The shoulder drive of a robot arm needs a carrier between motor, reducer and arm base. Datum: the motor's face and the shoulder axis.

Below: a motor with a 50 mm pilot, four M4 screws on 70 mm reaching 7 mm in, and a 50 × 1.5 mm O-ring. Above, 17 mm from the motor's face: a reducer with a 67 mm pilot 3 mm deep, a flange 107 mm across and 10 mm thick with a 75 × 2 mm O-ring in its underside, and eight M5 screws on 96 mm. The base has a 100 mm bore with its seat at 4 mm, and six M5 threads on 113 mm, the first at 26°.

On top sit a trim ring with four M4 screws on 121 mm, the first at 71°, and the arm's end stop: 6 mm dowels at 26° ± 12° and M5 screws at 26° ± 23°, all on 61.3 mm radius.

Room ends at 69 mm radius. It carries 127 N m of torque and 300 N m of tilting, and must keep the reducer's grease in.

Motor and reducer must run on one axis, so the pilots for both are turned in this piece, along with the 99.96 mm spigot that centres it in the base. Turning also gives the flat, parallel faces that the reducer needs.

The end stop decides the material. Its blows go through two dowels and two M5 screws, and C45 holds both better than aluminium would.

The rim is 136 mm across, 1 mm short of the room's edge, which leaves metal outside the dowels. The total height is 27 mm, so the rim ends level with the top of the reducer's flange, which lies in a 108 mm recess. The base screws go in from above, in counterbores 16 mm deep. That puts their heads 1 mm below the reducer's flange, which overlaps them, and lets ring and stop lie over them.

The motor's threads are blind, and a 54.2 mm recess takes the O-ring; no grease gets past either. Above, the reducer's own O-ring seals on the floor of the 108 mm recess, inside the ring of M5 screws. The holes are drilled on the mill from both sides, and the piece is powder coated on the outside of the rim only. Spigot, pilots, flat faces and holes are masked: a coat of just 0.06 mm would make the spigot 100.08 mm, too big for the base.

The model, in CadQuery:

```python
"""Shoulder support."""

from math import cos, radians, sin
import cadquery as cq

PITCH = {3: 0.5, 4: 0.7, 5: 0.8, 6: 1, 8: 1.25, 10: 1.5, 12: 1.75}
CLEARANCE = {3: 3.4, 4: 4.5, 5: 5.5, 6: 6.6, 8: 9}
COUNTERBORE = {3: 6, 4: 8, 5: 10, 6: 11, 8: 15}
DOWEL_TIGHT = 5.98
UP = 1
DOWN = -1


def polar(r, angle):
    return r * cos(radians(angle)), r * sin(radians(angle))


def circle_of(pcd, count, start=0):
    return [polar(pcd / 2, start + 360 * k / count) for k in range(count)]


SERVO_400 = {"pilot": 50, "pcd": 70}
SIZE_25 = {"flange": 107, "pcd": 96, "pilot": 67, "motor": 17}
REDUCER_PILOT = 3.5
MOTOR_SEAL_D = 54.2
MOTOR_SEAL_T = 1.2
MOTOR_BOLTS = circle_of(SERVO_400["pcd"], 4, 45)
BASE_BORE = 100
SUPPORT_D, SUPPORT_NECK, SUPPORT_H, SUPPORT_SPIGOT = 136, 122, 27, 4
STOP_ANGLE = 26
SUPPORT_BOLTS, RING_SCREWS = circle_of(113, 6, STOP_ANGLE), circle_of(121, 4, STOP_ANGLE + 45)
STOP_SCREWS, STOP_DOWELS = ([polar(61.3, STOP_ANGLE + way * angle) for way in (-1, 1)] for angle in (23, 12))
# kind, d, at, z, way, depth, head
SUPPORT_HOLES = [
    ("tap", 4, MOTOR_BOLTS, 0, UP, 8, 0),
    ("tap", 5, circle_of(SIZE_25["pcd"], 8, STOP_ANGLE + 22.5), SIZE_25["motor"], DOWN, 9, 0),
    ("cap", 5, SUPPORT_BOLTS, SUPPORT_H, DOWN, SUPPORT_H - SUPPORT_SPIGOT, 16),
    ("tap", 4, RING_SCREWS, SUPPORT_H, DOWN, 10, 0),
    ("tap", 5, STOP_SCREWS, SUPPORT_H, DOWN, 10, 0),
    ("ream", DOWEL_TIGHT, STOP_DOWELS, SUPPORT_H, DOWN, 13, 0),
]
FIT = 0.04  # play of a spigot, taken off the shaft
EDGE = 0.4
OUTSIDE = [
    (BASE_BORE - FIT, 0, SUPPORT_SPIGOT),
    (SUPPORT_NECK, SUPPORT_SPIGOT, 8),
    (SUPPORT_D, 8, SUPPORT_H),
]
INSIDE = [
    (MOTOR_SEAL_D, 0, MOTOR_SEAL_T),
    (SERVO_400["pilot"], MOTOR_SEAL_T, SIZE_25["motor"] - REDUCER_PILOT),
    (SIZE_25["pilot"], SIZE_25["motor"] - REDUCER_PILOT, SIZE_25["motor"]),
    (SIZE_25["flange"] + 1, SIZE_25["motor"], SUPPORT_H),
]


def drill(body, table):
    """Cuts a table of holes. Threads are plain, at the major diameter; under a blind one the tap drill runs on three pitches."""
    for kind, d, at, z, way, depth, head in table:
        if kind == "tap":
            bores = [(d, depth), (d - PITCH[d], depth + 3 * PITCH[d])]
        elif kind == "ream":
            bores = [(d, depth), (round(d - 0.2, 1), depth + 1)]
        else:
            bores = [(CLEARANCE[d], depth), (COUNTERBORE[d], head)]
        for bore, length in bores:
            body = body.cut(
                cq.Workplane("XY", origin=(0, 0, z)).pushPoints(at).circle(bore / 2).extrude(way * length)
            )
    return body


def contour(steps, edge, way=1):
    """(radius, z) along turned steps, each standing corner chamfered; way is -1 in a bore."""
    points = []
    for k, (d, z0, z1) in enumerate(steps):
        proud = [not 0 <= j < len(steps) or way * (d - steps[j][0]) > 2 * edge for j in (k - 1, k + 1)]
        points += [(d / 2 - way * edge, z0), (d / 2, z0 + edge)] if proud[0] else [(d / 2, z0)]
        points += [(d / 2, z1 - edge), (d / 2 - way * edge, z1)] if proud[1] else [(d / 2, z1)]
    return points


support = (
    cq.Workplane("XZ")
    .polyline(contour(OUTSIDE, EDGE) + contour(INSIDE, EDGE, -1)[::-1])
    .close()
    .revolve(360, (0, 0, 0), (0, 1, 0))
)
support = drill(support, SUPPORT_HOLES)

result = support
```
